This lid closes a bracelet: it folds over a catch bar and snaps shut. 20,000 a year.

Shut position; origin at the base's pivot, y toward the hinge, z toward the front:
- Base: round eyes of 1.2 mm radius at y = 0 (3.5 mm wide) and at the hinge, y = 6.3 (2.4 mm wide).
- Hinge pin: 1.1 mm, stepped to 0.8 mm in the far side, with 1.4 mm countersunk heads. Play in the eye is 0.1 mm.
- Catch bar: 1.0 mm. The band drags it under the closing lid to y = 4.6, z = 0, against the hinge eye, which takes the pull.
- The lid passes through a window 4.0 mm wide and 3.7 mm long, tilted if need be.
- Rails beyond the pivot are 1.55 mm high at y = -2.6, and 4.0 mm apart.
- It opens by fingernail at 5 to 15 N, and at least 150°.
- Top no higher than z = 3.2.
- Daily use, sweat.

With no room for a separate spring, the lid has to flex itself. A hook ends in a bead of 0.4 mm radius, which sits 26° below the widest point of the pivot eye. The bead's inner side is 7.28 mm from the hinge and the eye's far side 7.5 mm. So it rides over by 0.22 mm, or 0.17 mm once the hinge play is taken up.

The hook and the 0.4 mm dip above the eye bend. I estimate 750 MPa there and 8.5 N at the lip, both to be tested. Aged 17-4 PH stainless suits that stress.

A lip overhangs the hook by 0.85 mm, 0.6 mm above the rails. Behind the dip, a hump makes room for the bar, and a 35° ramp leads it to its seat. Two 0.5 mm cheeks straddle the hinge eye and hold the bar level with it.

The lid is 3.5 mm wide and moulded from powder on its side, so one die sets both bead and hinge holes.

The part in CadQuery (millimetres):

```python
"""Clasp lid. Its origin is the pivot pin, as it lies when shut."""

import math

import cadquery as cq

RIVET_D, RIVET_TAIL_D = 1.1, 0.8  # the hinge pin is a shoulder rivet
RIVET_HEAD_D, RIVET_SINK, RIVET_RISE = 1.4, 0.2, 0.1  # its raised countersunk heads
CLASP_W = 3.5
CLASP_SPAN = 6.3  # pivot to hinge
BASE_T = 0.6
CURL_R = 0.6
SPRING_T = 0.4
CHEEK_T, CHEEK_R = 0.5, 1.1  # at each side of the hinge eye
LID_TIP_R = 0.2  # tumbling rounds the edges of the flanks
LIP_END, TAIL_END = -2.6, CLASP_SPAN + CHEEK_R
LID_FRONT = [(TAIL_END, 1.6, LID_TIP_R), (4.1, 2.8, 4), (0.1, 1.5, 1.4), (LIP_END, 2.8, LID_TIP_R)]  # tail, hump, dip, lip
LIP_UNDER, LIP_ROOT = 2.15, 2.0  # a fingernail passes between the lip and the end link
HOOK_ROOT, HOOK_ROOT_R = 1.75, 0.4
HOOK_ANGLE, HOOK_PRELOAD = math.radians(26), 0.1  # the hook's bead lies so far under the pivot eye, and is drawn so far into it
BEAD = cq.Vector(math.cos(HOOK_ANGLE), math.sin(HOOK_ANGLE)) * (HOOK_PRELOAD - CURL_R - BASE_T - SPRING_T)
LID_BACK = [(0.1, 1.06, 1.8),  # it rests on the pivot eye
            (2.6, 1.9, 1.2),  # the catch bar slides from here down a ramp
            (4.6, 0.5, 1),  # to a seat level with the hinge, where its pull cannot lift the lid
            (CLASP_SPAN - CHEEK_R, 0.5, LID_TIP_R)]
POCKET_ROOF = [(TAIL_END, 1.1, 0), (3.4, 2.45, 0.7)]  # between the cheeks


def turned(*corners):
    """A pin along z, from the corners (radius, z) of its half section."""
    section = [(0, corners[0][1]), *corners, (0, corners[-1][1])]
    return cq.Workplane("XZ").polyline(section).close().revolve(360, (0, 0, 0), (0, 1, 0))


def rounded(*corners):
    """An outline from its corners, each with its radius."""
    points = [cq.Vector(x, y) for x, y, _ in corners]
    outline = cq.Face.makeFromWires(cq.Wire.makePolygon(points, close=True))
    for place, (*_, radius) in zip(points, corners):
        if radius:
            corner = min(outline.Vertices(), key=lambda v: (v.Center() - place).Length)
            outline = outline.fillet2D(radius, [corner])
    return cq.Sketch().face(outline.outerWire())


def lid_pocket(depth=2 * CHEEK_R):
    """The room between the lid's cheeks, down to a depth under the hinge."""
    outline = rounded(*POCKET_ROOF, *[(y, -depth, 0) for y, *_ in POCKET_ROOF[::-1]])
    return cq.Workplane("YZ").placeSketch(outline).extrude(CLASP_W / 2 - CHEEK_T, both=True)


def rivet_head(d, way):
    """The corners of a raised countersunk head on a shank of d, in order along z."""
    r, flank = RIVET_HEAD_D / 2, CLASP_W / 2
    return [(d / 2, way * (flank - RIVET_SINK)), (r, way * flank), (r - RIVET_RISE, way * (flank + RIVET_RISE))][::way]


def make_hinge_pin():
    """Its shoulder bears on the far cheek while the tail is riveted, so the cheeks stay apart."""
    shoulder = CHEEK_T - CLASP_W / 2
    return turned(*rivet_head(RIVET_TAIL_D, -1), (RIVET_TAIL_D / 2, shoulder), (RIVET_D / 2, shoulder), *rivet_head(RIVET_D, 1))


lip = [(LIP_END, LIP_UNDER, LID_TIP_R), (BEAD.x - SPRING_T, LIP_ROOT, LID_TIP_R)]
flank = BEAD + cq.Vector(1, 1).normalized() * SPRING_T  # where the leg runs into the bead
leg = [(BEAD.x - SPRING_T, BEAD.y, 0), (flank.x, flank.y, 0), (BEAD.x, flank.y + flank.x - BEAD.x, LID_TIP_R), (BEAD.x, HOOK_ROOT, HOOK_ROOT_R)]
outline = rounded(*LID_FRONT, *lip, *leg, *LID_BACK, (CLASP_SPAN - CHEEK_R, 0, 0), (TAIL_END, 0, 0))
hinge_eye = cq.Workplane("YZ").moveTo(CLASP_SPAN, 0).circle(CHEEK_R).extrude(CLASP_W / 2, both=True)
bead = cq.Workplane("YZ").moveTo(BEAD.x, BEAD.y).circle(SPRING_T).extrude(CLASP_W / 2, both=True)
hinge_pin = make_hinge_pin().rotate((0, 0, 0), (0, 1, 0), 90).translate((0, CLASP_SPAN, 0))  # lies across the band

result = (
    cq.Workplane("YZ")
    .placeSketch(outline)
    .extrude(CLASP_W / 2, both=True)
    .union(hinge_eye)
    .union(bead)
    .cut(lid_pocket())
    .cut(hinge_pin)
)
```
